- Bracket plate on an upright post, under which two air cylinders hang to tilt a clamp.
- Datum: the post's middle. The post is a square tube of 82.55 with rounded corners.
- The cylinders' axes are 85 either side of the middle and 136 in front of it. Each hangs in two lugs, welded under the plate 19.5 either side of its axis and 70 long.
- Two ribs under the plate run 130 forward from the post's face, 27 either side of the middle. A gusset on each side of the post stands on top, 25 ahead of the middle and 95 long.
- Each cylinder pushes up with 3.0 kN or pulls down with 2.7 kN.
- 60 a year.

The cylinders hang outside the ribs, so the plate bends sideways over them. From a rib's outer face to a cylinder's axis is 54 mm: 3.02 kN × 54 mm = 163 N m. Over the rib's 130 length, a plate of 9.53 has 1,970 mm³, so the stress is 83 MPa, well inside S355.

The plate is laser-cut, 320 wide, and reaches 185 forward, 14 beyond the lugs, which leaves room for their end welds. A notch with 8 mm corner radii fits round the front of the post with 0.2 play at the sides. So the plate can be welded to three faces of the post, not only to one. The rear corners are cut off where nothing is carried.

The part in build123d (millimetres):

```python
"""Shelf. Drawn about the post's middle; the tilt cylinders hang under it."""

from build123d import *

T10 = 9.53
SHELF_T = T10
ARM_WALL = 4
SLIP = 0.4  # on the notch's width, over the post's
DROP_W = 82.55
SHELF_W = 320
SHELF_FRONT = 185
SHELF_BACK = 12


def outline(*corners):
    """A polygon; a corner (x, y, r) is rounded."""
    with BuildSketch() as sketch:
        Polygon(*[c[:2] for c in corners], align=None)
        for corner in (c for c in corners if len(c) > 2):
            fillet(sketch.vertices().sort_by_distance(corner[:2])[0], corner[2])
    return sketch.sketch


def flat(face, thickness, *holes):
    """A plate: its outline, and for each size of hole (diameter, centres)."""
    with BuildPart() as plate:
        with BuildSketch():
            add(face)
            for d, centres in holes:
                with Locations(*centres):
                    Circle(d / 2, mode=Mode.SUBTRACT)
        extrude(amount=thickness)
    return plate.part


half, post = SHELF_W / 2, DROP_W / 2 + SLIP / 2

result = flat(outline((-half, -SHELF_FRONT, 8), (half, -SHELF_FRONT, 8), (half, -SHELF_BACK - 45), (half - 20, -SHELF_BACK), (post, -SHELF_BACK), (post, -post, 2 * ARM_WALL),
                    (-post, -post, 2 * ARM_WALL), (-post, -SHELF_BACK), (20 - half, -SHELF_BACK), (-half, -SHELF_BACK - 45)), SHELF_T)
```
